The plastic front of a server drive tray carries the handle's hinge, the release button and its rocking catch, and lets air in.

Datum: forward from the steel wall it is screwed to, sideways from the tray's centreline, up or down from mid-height.
- Steel flanges 13.1 mm above and below, and at 51.5 mm right.
- Screws, 2.9 x 9.5 mm, from behind through 0.8 mm steel, 17.8 mm left and 39.5 mm right.
- Hinge axis: 46.5 mm right, 13.7 mm forward; 2.5 mm pin. Two handle lugs, 8.9 to 11.6 mm above and below, open 51° and must stop there. A torsion spring, 4.4 mm outside and 6 mm long, sits between.
- Catch axis: 23.6 mm left, 1.6 mm forward; 3 mm trunnions.
- Button: 9.8 x 8.4 mm, 40.4 mm left, 2.2 mm stroke.
- Two light guides, 1.4 x 2 mm, 50.7 mm left, 2 mm above and below.
- Loads: 310 N on the hinge, 270 N on the stop, 58 N forward on the catch.
- Air: over 1,000 mm².

200,000 a year.

So many seats in one piece call for an injection moulding. I use V-0 PC-ABS, since it sits in a server's air inlet.

The layout follows the mould. Three air passages, 22.4 mm high and parted by 1.5 mm ribs, open forward. The pockets for button, catch and light guides open rearward, so those parts enter from behind, and the steel wall shuts the catch in. Only the hinge needs two slides.

The hinge has two knuckles, each 5.5 mm high, with 3.1 mm of wall in front of the pin hole, 2.4 mm behind it, and the spring between them. Half of 310 N on 2.5 x 5.5 mm is 11 MPa, which is modest. Above and below the knuckles, a slanted wall meets the backs of the lugs at 51° and stops them. It takes 270 N with under 3 mm of plastic behind the far end of the contact, so I test that first.

The screws form their own threads in 2.4 mm bores, in 6 mm bosses joined to the ribs.

The part in CadQuery (millimetres):

```python
"""Bezel. x runs right from the tray's centreline, y rearward, z up.

The front face of the steel wall lies at y = 11.2, mid-height at z = 13.9.
"""

from math import cos, radians, tan
import cadquery as cq

DRIVE_BASE = 1.7
T = 0.8
HEIGHT = DRIVE_BASE + 26.1  # over the steel flanges, as high as the tallest drive
MID = HEIGHT / 2
RAIL_X = 53.2
WEB_X = RAIL_X - T
WALL_Y = 11.2  # front face of the steel wall
BACK_Y = WALL_Y + T
DRAFT = 0.5
BEZEL_X, BEZEL_HALF, BEZEL_PART = (-RAIL_X, 51.3), MID - T - 0.2, WALL_Y - T
NOSE_Y, NOSE_HALF, NOSE_X, NOSE_R, LIP_Y, RIB_Y, HOUSING_X = -13.3, 7, -31, 3, -7.5, -5.8, -24.3
RIB_W, RIB_X, PASSAGE_HALF = 1.5, (-20.25, 4.75, 29.75, 41.65), 11.2
KNUCKLE_X, KNUCKLE_Y, KNUCKLE_R, KNUCKLE_HALF = (RIB_X[3] + RIB_W / 2, BEZEL_X[1] - RIB_W), 1.3, 4.5, (3.2, 8.7)  # the lever spring lies between the two knuckles
BOSSES = [(-17.8, MID), (39.5, MID)]
BOSS_D = 6
BOSS_L = 11
BORE_D = 2.4
BORE_L = 9.5
LATCH_Y, LATCH_HALF, GUIDE_X, GUIDE_END = -11.1, 5.6, (-46.2, -34.6, -33.2, -21), -1.2
BUTTON_X = -40.4
BUTTON_W = 9.8
BUTTON_H = 8.4
PLAY = 0.2
CATCH_TIP = -25.8
ROCK = (-23.6, 9.6)
TRUNNION_D = 3
PIPE_T, PIPE_H, PIPE_Z, PIPE_JOG = 1.4, 2, (13.5, 17.5), 1
PIPE_DROP = sum(PIPE_Z) / 2 - MID
PIPE_TIPS = [(PIPE_JOG + PIPE_T / 2 - WEB_X, z - PIPE_DROP) for z in PIPE_Z]
PIVOT, OPEN = (46.5, -2.5), 51
LUG_R = 3.7
PIN_D = 2.5
WIRE = 0.6
WIND_R = 1.9


def at_x(x):
    """Workplane in (y, z); it extrudes to the right."""
    return cq.Workplane("YZ", origin=(x, 0, 0))


def at_y(y):
    """Workplane in (x, z); it extrudes toward the front."""
    return cq.Workplane("XZ", origin=(0, y, 0))


def at_z(z):
    return cq.Workplane("XY", origin=(0, 0, z))


def rooms(y, length, *spans):
    """Rectangular rooms (x0, x1, z0, z1) that start at y and widen by the draft.

    They run toward the front, or toward the rear if the length is negative.
    """
    wider = 2 * abs(length) * tan(radians(DRAFT))
    result = cq.Workplane()
    for x0, x1, z0, z1 in spans:
        x, z, w, h = (x0 + x1) / 2, (z0 + z1) / 2, abs(x1 - x0), abs(z1 - z0)
        result = result.union(
            at_y(y).moveTo(x, z).rect(w, h)
            .workplane(offset=length).moveTo(x, z).rect(w + wider, h + wider)
            .loft(ruled=True)
        )
    return result


def hinge_pocket(front=NOSE_Y, right=60):
    """Room for the lever's lugs, in plan. Its slanted wall stops the open lever."""
    x, y, a = *PIVOT, radians(OPEN)
    left, back = KNUCKLE_X[0], y + 9.4
    on_wall = lambda u: y + LUG_R / cos(a) + (u - x) * tan(a)
    return [(left, front), (right, front), (right, back), (x + (back - on_wall(x)) / tan(a), back), (left, on_wall(left))]


def both(*points):
    """Points (u, height above the middle), and their mirror images below it."""
    return [(u, MID + h) for u, h in points] + [(u, MID - h) for u, h in reversed(points)]


def bezel_block():
    """The bezel's outside, before it is cored."""
    (left, right), (px, py), r, rise = BEZEL_X, PIVOT, KNUCKLE_R, BEZEL_HALF - PLAY - NOSE_HALF
    face = cq.Sketch().rect(right - left, 2 * BEZEL_HALF).vertices().fillet(1)
    base = at_y(BEZEL_PART).center((left + right) / 2, MID)
    front = base.placeSketch(face).extrude(BEZEL_PART - NOSE_Y, taper=DRAFT)
    rear = base.placeSketch(face).extrude(-T, taper=35)
    side = (
        at_x(left)
        .polyline(both((NOSE_Y, NOSE_HALF), (NOSE_Y + rise, NOSE_HALF + rise), (BACK_Y, BEZEL_HALF + 1)))
        .close()
        .extrude(right - left)
        .edges("|X").edges("not (<Y or >Y)")
        .fillet(NOSE_R)
    )
    plan = (
        at_z(0)
        .polyline([
            (left - 1, BACK_Y), (left - 1, NOSE_Y + 1.8), (left + 0.8, NOSE_Y), (NOSE_X, NOSE_Y), (HOUSING_X, LIP_Y - 0.3), (HOUSING_X + 1, LIP_Y),
            (px - 5.3, LIP_Y), (px - 5.1, RIB_Y), (px - 3.6, RIB_Y), (px - 1.6, py - r), (px + r, py - r), (px + r, py), (right + 1, py + 2), (right + 1, BACK_Y),
        ])
        .close()
        .extrude(HEIGHT)
        .edges(cq.selectors.NearestToPointSelector((px - 1.6, py - r, MID))).fillet(3)
        .edges(cq.selectors.NearestToPointSelector((px + r, py - r, MID))).fillet(r - 0.1)
    )
    top = MID + PASSAGE_HALF + 0.15
    recess = at_y(RIB_Y).moveTo((HOUSING_X + px - 5) / 2, top / 2).rect(px - 5 - HOUSING_X, top).extrude(3)
    return front.union(rear).intersect(side).intersect(plan).cut(recess)


def bezel_passages():
    """Air passages and the room for the lever spring, opening toward the front."""
    walls, (px, py), seat = [(x - RIB_W / 2, x + RIB_W / 2) for x in RIB_X], PIVOT, WIND_R + WIRE
    part = rooms(WALL_Y, WALL_Y - RIB_Y, *[(a[1], b[0], MID - PASSAGE_HALF, MID + PASSAGE_HALF) for a, b in zip(walls, walls[1:])])
    y = ROCK[1] - TRUNNION_D
    part = part.union(rooms(y, y - RIB_Y, *[  # over and under the catch
        (HOUSING_X + 0.3, walls[0][1] + 1, MID + way * (LATCH_HALF + RIB_W), MID + way * (PASSAGE_HALF - PLAY))
        for way in (1, -1)
    ]))
    left, right = KNUCKLE_X
    for y, x0, x1 in ((py - WIND_R, left, BEZEL_X[1]), (py + seat, px - seat, right), (KNUCKLE_Y, px + 1, right)):  # the middle step seats the coils in line with the pin
        part = part.union(rooms(y, y - py + KNUCKLE_R, (x0, x1, MID - KNUCKLE_HALF[0], MID + KNUCKLE_HALF[0])))
    for (x, z), rib in zip(BOSSES, (RIB_X[0], RIB_X[3])):
        r = BOSS_D / 2
        tip = x - r if rib > x else x + r
        part = part.cut(
            at_y(WALL_Y)
            .moveTo(rib, z - r)
            .lineTo(x, z - r)
            .threePointArc((tip, z), (x, z + r))
            .lineTo(rib, z + r)
            .close()
            .extrude(BOSS_L, taper=DRAFT)
        )
    return part


def bezel_pockets():
    """Rooms for button, catch and light pipes, corings and screw bores, opening toward the rear."""
    a, b, c, d = GUIDE_X
    corings = rooms(
        LATCH_Y, LATCH_Y - WALL_Y,
        *[(a, HOUSING_X - 2.2, MID + way * (LATCH_HALF + 1.3), MID + way * PASSAGE_HALF) for way in (1, -1)],
        (BEZEL_X[0] + 1.45, a - 1.3, MID - PASSAGE_HALF, MID + PASSAGE_HALF),
    )
    corings = corings.intersect(
        at_x(BEZEL_X[0])
        .polyline(both((LATCH_Y, NOSE_HALF - 0.7), (LATCH_Y + 6, NOSE_HALF + 5.3), (WALL_Y, NOSE_HALF + 5.3)))
        .close()
        .extrude(40)
    )
    corings = corings.intersect(  # one wall behind the housing's slanted flank
        at_z(0)
        .polyline([(BEZEL_X[0], NOSE_Y + 2), (NOSE_X, NOSE_Y + 2), (HOUSING_X, LIP_Y + 1.7), (HOUSING_X, BACK_Y), (BEZEL_X[0], BACK_Y)])
        .close()
        .extrude(HEIGHT)
    )

    part = cq.Workplane()
    for y, left, right in ((LATCH_Y, a, b), (LATCH_Y, c, HOOK_X), (GUIDE_END, a, HOOK_X), (RIB_Y + RIB_W, c, d)):
        part = part.union(rooms(y, y - WALL_Y, (left, right, MID - LATCH_HALF, MID + LATCH_HALF)))
    part = part.union(  # pockets of the catch's trunnions
        at_z(MID)
        .center(ROCK[0], WALL_Y)
        .slot2D(2 * (WALL_Y - ROCK[1]) + TRUNNION_D + PLAY, TRUNNION_D + PLAY, 90)
        .extrude(PASSAGE_HALF, both=True)
    )
    left, right = KNUCKLE_X
    for y, edge, half in ((KNUCKLE_Y, right, KNUCKLE_HALF[1] - RIB_W), (4.2, left + 2, PASSAGE_HALF), (8.3, right, PASSAGE_HALF)):  # steps behind the knuckles
        part = part.union(rooms(y, y - WALL_Y, (left, edge, MID - half, MID + half)))
    w, h, wider = PIPE_T + PLAY, PIPE_H + PLAY, 0.6
    for u, v in PIPE_TIPS:  # funnels that lead the light pipes into their windows
        part = part.union(
            at_y(LATCH_Y - 1).moveTo(u, v).rect(w, h)
            .workplane(offset=-1).moveTo(u + wider / 3, v).rect(w + wider * 4 / 3, h + 2 * wider)
            .loft(ruled=True)
        )
    part = part.union(at_y(WALL_Y).pushPoints(BOSSES).circle(BORE_D / 2).extrude(BORE_L, taper=DRAFT))
    return part.union(corings)


def bezel_hinge(way):
    """Lug pocket and pin hole, above (1) or below (-1)."""
    base = at_z(MID + way * KNUCKLE_HALF[1])
    pocket = base.polyline(hinge_pocket()).close().extrude(way * HEIGHT)
    lug = at_z(MID + way * KNUCKLE_HALF[1]).moveTo(*PIVOT).circle(LUG_R + 0.3).extrude(way * HEIGHT)
    pin = (
        at_z(MID + way * KNUCKLE_HALF[1])
        .moveTo(*PIVOT)
        .circle(PIN_D / 2 + 0.1)
        .extrude(-way * (KNUCKLE_HALF[1] - KNUCKLE_HALF[0] + 0.5))
    )
    return pocket.union(lug).union(pin)


HOOK_X = CATCH_TIP + 0.4

part = bezel_block()
for tool in (bezel_passages(), bezel_pockets(), bezel_hinge(1), bezel_hinge(-1)):
    part = part.cut(tool)

# window of the catch
part = part.cut(rooms(RIB_Y, RIB_Y - NOSE_Y, (CATCH_TIP - 3.6, HOUSING_X, MID - LATCH_HALF, MID + LATCH_HALF)))

# windows of button and light pipes
part = part.cut(
    at_y(LATCH_Y)
    .moveTo(BUTTON_X, MID)
    .rect(BUTTON_W + 2 * PLAY, BUTTON_H + 2 * PLAY)
    .extrude(3)
    .edges("|Y")
    .fillet(0.6)
)
part = part.cut(at_y(LATCH_Y).pushPoints(PIPE_TIPS).rect(PIPE_T + PLAY, PIPE_H + PLAY).extrude(3))

# ledge over the button
part = part.cut(at_y(NOSE_Y + 2.3).moveTo(BUTTON_X, MID + NOSE_HALF + 1.8).rect(BUTTON_W + 0.8, 2).extrude(2))

result = part
```
